Radio noise must not escape between a module port and the bracket around it. We need a part on the port that keeps the two in electrical contact on all four sides.

Take the centre of the port's mouth as datum, with depth running inward. The port is 14.5 wide and 9.45 high outside, with corners of 0.5 mm radius. The bracket is 0.86 mm thick and lies from depth 2.6 to 3.46. Its opening is 15.25 x 10.4 mm, on the same centre, with a notch for the latch in the middle of the lower edge, 0.725 mm deep, 8 mm wide at the top and 6 mm at the bottom. It slides on over the mouth at assembly, and may come off and go back on.

Under the port a latch tongue 5.8 mm wide moves in the middle and must stay free. Also underneath, from depth 8.0, a circuit board leaves only 0.3 mm. On the roof, keep clear of a raised bridge at depth 9.6.

Volume: 400,000 a year, in indoor air.

The gap to fill is only 0.375 mm at the sides and 0.475 mm above and below, and the contact must survive refitting. Thin metal fingers do this: 301 spring strip, 0.05 mm thick, blanked as a comb, bowed and wrapped, then spot-welded to the port and tinned with it.

A 0.8 mm band surrounds the mouth. It is open for 6.4 mm underneath, so the tongue has 0.3 mm each side. Twelve fingers run back from it: four above, three on each side and two below. All stay clear of the corner bends, which would stiffen them.

Each finger is one long arch, 7.4 mm from root to toe, with its crest at the bracket. It stands 0.36 mm into the rim at the sides and 0.26 mm above and below. The toe slides on the port as the arch flattens. Beyond it the tip flares up 0.15 mm, which still clears the board.

The model, in FreeCAD:

```python
"""Spring collar. The cage is the port.

x is the depth less 4.5, so the mouth lies at x = -4.5; y runs across and z up from the mouth's centre.
"""

import math

import FreeCAD as App
import Part
from FreeCAD import Vector

CAGE_T, CAGE_R = 0.25, 0.25
CAGE_W = 14 + 2 * CAGE_T
CAGE_H = 8.95 + 2 * CAGE_T
MOUTH_X = -4.5
CORNER = CAGE_R + CAGE_T
COLLAR_T, COLLAR_BEND_R, BAND_W, COLLAR_GAP = 0.05, 1, 0.8, 6.4
FINGER_XS, FINGER_RISES = (-3.4, -1.2, 1.4, 4, 4.7), (0, 0.7, 0.5, 0, 0.15)  # root, crest, knee, toe, tip
ROOF_FINGERS = [(-6.6, -4.75), (-4.45, -0.15), (0.15, 4.45), (4.75, 6.6)]
WALL_FINGERS = [(-4.05, -1.55), (-1.25, 1.25), (1.55, 4.05)]
FLOOR_FINGERS = [(-6.6, -COLLAR_GAP / 2), (COLLAR_GAP / 2, 6.6)]


def bent(points, axis, thickness, radius):
    """The section, square to the axis, of a strip whose middle follows the points, with this inner bend radius."""
    directions = [(q - p).normalize() for p, q in zip(points, points[1:])]
    normals = [axis.cross(d) for d in directions]
    r = radius + thickness / 2

    # Middle line as (point, normal): start, then three points per bend, then end
    middle = [(points[0], normals[0])]
    for p, d1, d2, n1, n2 in zip(points[1:], directions, directions[1:], normals, normals[1:]):
        half = d1.getAngle(d2) / 2
        setback = r * math.tan(half)
        middle += [
            (p - d1 * setback, n1),
            (p + (d2 - d1).normalize() * (r / math.cos(half) - r), (n1 + n2).normalize()),
            (p + d2 * setback, n2),
        ]
    middle.append((points[-1], normals[-1]))

    left = [p + n * (thickness / 2) for p, n in middle]
    right = [p - n * (thickness / 2) for p, n in reversed(middle)]
    edges = []
    last = right[-1]
    for side in (left, right):
        edges.append(Part.LineSegment(last, side[0]).toShape())
        last = side[0]
        for i in range(1, len(side) - 1, 3):
            start, mid, end = side[i : i + 3]
            edges.append(Part.LineSegment(last, start).toShape())
            edges.append(Part.Arc(start, mid, end).toShape())
            last = end
        edges.append(Part.LineSegment(last, side[-1]).toShape())
        last = side[-1]
    return Part.Face(Part.Wire(edges))


def finger_path():
    """The middle of a spring finger as (x, height over the cage); its flared tip leads it over the mouth."""
    return [(x, COLLAR_T / 2 + rise) for x, rise in ((MOUTH_X, 0), *zip(FINGER_XS, FINGER_RISES))]


y, z = (CAGE_W + COLLAR_T) / 2, (CAGE_H + COLLAR_T) / 2

# Band, open underneath for the latch tongue
band_path = [(COLLAR_GAP / 2, -z), (y, -z), (y, z), (-y, z), (-y, -z), (-COLLAR_GAP / 2, -z)]
band = bent(
    [Vector(MOUTH_X, across, up) for across, up in band_path],
    Vector(1, 0, 0),
    COLLAR_T,
    CORNER,
).extrude(Vector(BAND_W, 0, 0))

# Bowed fingers on all four sides
bowed = []
for turn, out, fingers in (
    (0, CAGE_H, ROOF_FINGERS),
    (90, CAGE_W, WALL_FINGERS),
    (180, CAGE_H, FLOOR_FINGERS),
    (270, CAGE_W, WALL_FINGERS),
):
    for a, b in fingers:
        finger = bent(
            [Vector(x, b, out / 2 + height) for x, height in finger_path()],
            Vector(0, -1, 0),
            COLLAR_T,
            COLLAR_BEND_R,
        ).extrude(Vector(0, a - b, 0))
        bowed.append(finger.rotated(Vector(0, 0, 0), Vector(1, 0, 0), turn))

result = band.multiFuse(bowed).removeSplitter()
Part.show(result)
```
